The cushion of our powered wheelchair sits on a 12 mm plywood board, and two cross members carry that board between the seat's side rails. Design the cross member; both are the same, so that's four a year.

The rails' inner faces are 396 mm apart, and the board lies on the rails' top faces, so your top must be flush with them. The board is held from below by two 4.2 mm tapping screws with 8 mm heads, 150 mm each side of the middle. At the front pair they sit 20 mm behind the rails' front ends. An electronics housing starts 32 mm behind those ends, so stay ahead of it.

A 120 kg rider may perch on the front edge, so let one member take all 1,200 N at mid-span. It will be welded in.

Perching decides the section: 1,200 N in the middle of 396 mm is 119 N m, taking the ends as hinged. A 30 x 15 x 2 box section lying flat has 696 mm3, so it sees 171 MPa, and S235 is enough. It sags about 1.4 mm, which nobody feels through a cushion. Lying flat, it fits the 32 mm ahead of the housing and gives the board a 30 mm seat.

It is sawn square to 396 mm, to weld between the rails.

Screws through the whole tube would be long and could crush it. Instead each head bears inside, on the top wall, through a 4.5 mm hole. A 10 mm hole opposite in the bottom wall lets the 8 mm head and the driver through. The holes sit 5 mm behind the slat's midline, which puts the slat's front edge level with the rails' ends.

The model, in build123d:

```python
"""Seat slat, about its own middle: X is up, Y forward and Z along its length."""

from build123d import *

WALL, BOX = 2, 30
RAIL_X = 213
RAIL_IN = RAIL_X - BOX / 2
SLAT_H = 15
SEAT_SCREW_X, SEAT_SCREW_BACK = 150, 5
X = Vector(1, 0, 0)
FOOT = (Align.CENTER, Align.CENTER, Align.MIN)
CUT = Mode.SUBTRACT


def hollow_bar(w, h):
    with BuildSketch() as sketch:
        RectangleRounded(w, h, WALL + 1)
        RectangleRounded(w - 2 * WALL, h - 2 * WALL, 1, mode=CUT)
    return sketch.sketch


def boss(d, length, along, *spots, mode=Mode.ADD):
    with Locations(*[Plane(s, z_dir=along) for s in spots]):
        Cylinder(d / 2, length, align=FOOT, mode=mode)


def hole(d, depth, along, *spots):
    boss(d, depth, along, *spots, mode=CUT)


with BuildPart() as part:
    extrude(hollow_bar(SLAT_H, BOX), RAIL_IN, both=True)
    for d, way in ((4.5, X), (10, -X)):  # for a screw, and for its head and driver
        hole(d, SLAT_H, way, *[(0, -SEAT_SCREW_BACK, z) for z in (-SEAT_SCREW_X, SEAT_SCREW_X)])

result = part.part
```
